This part joins both legs of a 64 kg walking robot to its waist; one is needed a year. The datum lies midway between the hips, on the hip gears' mounting face, x forward. Two 80 mm gears hang at y ±90 (24 mm pilot, twelve M3 on a 72 mm circle), each belted above the part to a 30 mm motor that hangs at x −76, y ±66 (13 mm pilot, three M2.5 on 22 mm) and slides 1 mm either way; an M4 sensor stands at x 36, y ±67. Two end plates meet the underside at x ±101, with M4 threads at y ±14 and ±38 and 3 mm dowels at ±26. A swinging waist frame passes between the hips and needs x −61 to 94, y ±47.4; its boss dips to z 8 at y ±66. Standing on one leg puts 628 N on one gear, or 57 N m about the middle.

The load sits outside the opening that the waist frame needs, so each hip is a lobe whose moment must travel round to the end plates. I mill the tray from one 7075 plate; a screwed joint would fall just where that moment turns.

- The opening is 190 by 100 mm, which leaves the frame 2.6 mm to left and right and 1 mm in front.
- The body is 18 mm deep. Beyond x ±42, rails beside the opening go down to 30 mm. Where they are solid, that makes them (30/18)³ = 4.6 times as stiff.
- The rear rails are notched to a 17 mm radius round the motors, which leaves 1 mm when a motor has slid fully.
- Each lobe is recessed 12 mm from above, leaving a 6 mm floor and, round the gear, a 5 mm rim. The belt runs in the recess, and the boss passes 2 mm above the floor.
- The gears' screw heads are sunk 3 mm, flush with that floor.
- End bars 12 mm wide take the end plates' screws and dowels.

The model, in CadQuery:

```python
"""Pelvis tray. Two lobes on deep rails, which carry the stance leg's moment to the end bars.

z counts from the waist's roll axis: the hip gears' mounting face, the brief's datum, is at z = 74."""

import math
import cadquery as cq

HIP_Y = 90
CLEAR = {2.5: 2.9, 3: 3.4, 4: 4.5}
COUNTERBORE = {3: 6.2, 4: 8}
LEAD_IN = 0.4
PILOT_PLAY = 0.1
DOWEL_SLIP = 3.02
GEAR_D, CASE_CIRCLE, CASE_SCREWS, CASE_PILOT, PLATE, SUNK = 80, 72, 12, 24, 6, 3
MOTOR_PILOT, MOTOR_CIRCLE, MOTOR_SCREWS = 13, 22, 3  # circle: of the face screws, outside the pulley's flange
BELT_SET = 1  # each motor slides this far either way in slots, and is screwed down with its belt taut
BELT_CENTRES = 79.69  # the nearest distance at which a belt of whole teeth is taut
BEARING_ANGLE = math.degrees(math.atan2(-24, -76))
CASE_TURN, PROBE_ANGLE = 15, -32.7
PROBE = 4
TRAY_TOP, TRAY_HALF, TRAY_FRONT, TRAY_BACK, TRAY_RIM, TRAY_OPENING = 92, 68, 107, -107, 5, 50
TRAY_BOTTOM, TRAY_BAR = 74, 12
TRAY_FLOOR = TRAY_BOTTOM + PLATE
LOBE_R, MOTOR_LOBE_R, RAIL_BOTTOM, RAIL_START = 48, 30, 62, 42  # rails join each lobe to both end bars; the front ones are solid
TRAY_SCREWS, TRAY_DOWELS = (-38, -14, 14, 38), (-26, 26)


def polar(r, angle, centre=(0, 0)):
    a = math.radians(angle)
    return centre[0] + r * math.cos(a), centre[1] + r * math.sin(a)


def ring(d, n, centre=(0, 0), turn=0):
    return [polar(d / 2, turn + (k + 0.5) * 360 / n, centre) for k in range(n)]


def tangents(circles):
    """Where a line leaves each circle and meets the next, anticlockwise; a negative radius is passed on its other side."""
    runs = []
    for (x0, y0, r0), (x1, y1, r1) in zip(circles, circles[1:] + circles[:1]):
        out = math.degrees(math.atan2(y1 - y0, x1 - x0) - math.acos((r0 - r1) / math.hypot(x1 - x0, y1 - y0)))
        runs.append((polar(r0, out, (x0, y0)), polar(r1, out, (x1, y1)), out))
    return runs


def level(z):
    return cq.Workplane("XY", origin=(0, 0, z))


def band(z, *circles):
    """The outline, at height z, of a band laid round circles (x, y, radius)."""
    circles = list(circles)
    runs = tangents(circles)
    path = level(z).moveTo(*runs[-1][1])
    for (x, y, r), (_, _, a0), (leave, end, a1) in zip(circles, runs[-1:] + runs, runs):
        sweep = (a1 - a0) % 360 if r > 0 else -((a0 - a1) % 360)
        path = path.threePointArc(polar(r, a0 + sweep / 2, (x, y)), leave).lineTo(*end)
    return path.close()


def mirror_image(circles):
    return [(x, -y, r) for x, y, r in reversed(circles)]


TRAY_BOLTS = [(x, y) for x in (TRAY_BACK + TRAY_BAR / 2, TRAY_FRONT - TRAY_BAR / 2) for y in TRAY_SCREWS]
TRAY_PINS = [(x, y) for x in (TRAY_BACK + TRAY_BAR / 2, TRAY_FRONT - TRAY_BAR / 2) for y in TRAY_DOWELS]

motor, bar = polar(BELT_CENTRES, BEARING_ANGLE, (0, HIP_Y)), TRAY_FRONT - TRAY_BAR
half = [(TRAY_FRONT - 3, TRAY_HALF - 3, 3), (66, TRAY_HALF + 20, -18), (0, HIP_Y, LOBE_R), (*motor, MOTOR_LOBE_R), (TRAY_BACK + 3, TRAY_OPENING, 3)]
bay = [(31, TRAY_OPENING - 7, 12), (0, HIP_Y, LOBE_R - TRAY_RIM), (*motor, 15.5), (motor[0], TRAY_OPENING - 7, 15.5)]
outline = half + mirror_image(half)

# Plate and rails
rail_depth = TRAY_BOTTOM - RAIL_BOTTOM
rails = (
    level(RAIL_BOTTOM)
    .rarray(RAIL_START + 120, TRAY_OPENING + 150, 2, 2)
    .rect(120 - RAIL_START, 150 - TRAY_OPENING)
    .extrude(rail_depth)
    .intersect(band(RAIL_BOTTOM, *outline).extrude(rail_depth))
)
tray = band(TRAY_BOTTOM, *outline).extrude(TRAY_TOP - TRAY_BOTTOM).union(rails)

# Room for the motors, the belt bays and the opening
for s in (1, -1):
    tray = tray.cut(
        band(RAIL_BOTTOM, (motor[0], s * motor[1], 17), (motor[0], s * (TRAY_OPENING - 7), 17)).extrude(rail_depth)
    )
for circles in (bay, mirror_image(bay)):
    tray = tray.cut(band(TRAY_FLOOR, *circles).extrude(TRAY_TOP - TRAY_FLOOR))
tray = tray.cut(
    level(RAIL_BOTTOM)
    .rect(2 * bar, 2 * TRAY_OPENING)
    .extrude(TRAY_TOP - RAIL_BOTTOM)
    .edges("|Z")
    .fillet(4.5)
)

# Pilots and screw holes for the gears and the motors
for s in (1, -1):
    centre, motor_centre, angle = (0, s * HIP_Y), (motor[0], s * motor[1]), s * BEARING_ANGLE

    # An H7 bore with its lead-in
    r = CASE_PILOT / 2
    seat = (
        cq.Workplane("XZ", origin=(0, s * HIP_Y, 0))
        .polyline([(0, TRAY_BOTTOM), (r + LEAD_IN, TRAY_BOTTOM), (r, TRAY_BOTTOM + LEAD_IN), (r, TRAY_FLOOR), (0, TRAY_FLOOR)])
        .close()
        .revolve(360, (0, 0, 0), (0, 1, 0))
    )
    tray = (
        tray.cut(seat)
        .copyWorkplane(level(TRAY_FLOOR))
        .pushPoints(ring(CASE_CIRCLE, CASE_SCREWS, centre, angle + CASE_TURN))
        .cboreHole(CLEAR[3], COUNTERBORE[3], SUNK, depth=PLATE)
    )

    # Slots that let a motor slide along its belt
    wide = MOTOR_PILOT + PILOT_PLAY
    tray = tray.cut(
        level(TRAY_BOTTOM).pushPoints([motor_centre]).slot2D(wide + 2 * BELT_SET, wide, angle).extrude(PLATE)
    )
    wide = CLEAR[2.5]
    tray = tray.cut(
        level(TRAY_BOTTOM)
        .pushPoints(ring(MOTOR_CIRCLE, MOTOR_SCREWS, motor_centre, angle))
        .slot2D(wide + 2 * BELT_SET, wide, angle)
        .extrude(PLATE)
    )

    probe = polar(GEAR_D / 2 + PROBE / 2 + 0.6, s * PROBE_ANGLE, centre)
    tray = tray.cut(level(TRAY_BOTTOM).pushPoints([probe]).circle(PROBE / 2).extrude(PLATE))

# Screws and dowels in the end bars
tray = (
    tray.copyWorkplane(level(TRAY_TOP))
    .pushPoints(TRAY_BOLTS)
    .cboreHole(CLEAR[4], COUNTERBORE[4], 4.5)
    .copyWorkplane(level(TRAY_TOP))
    .pushPoints(TRAY_PINS)
    .hole(DOWEL_SLIP)
)

result = tray
```
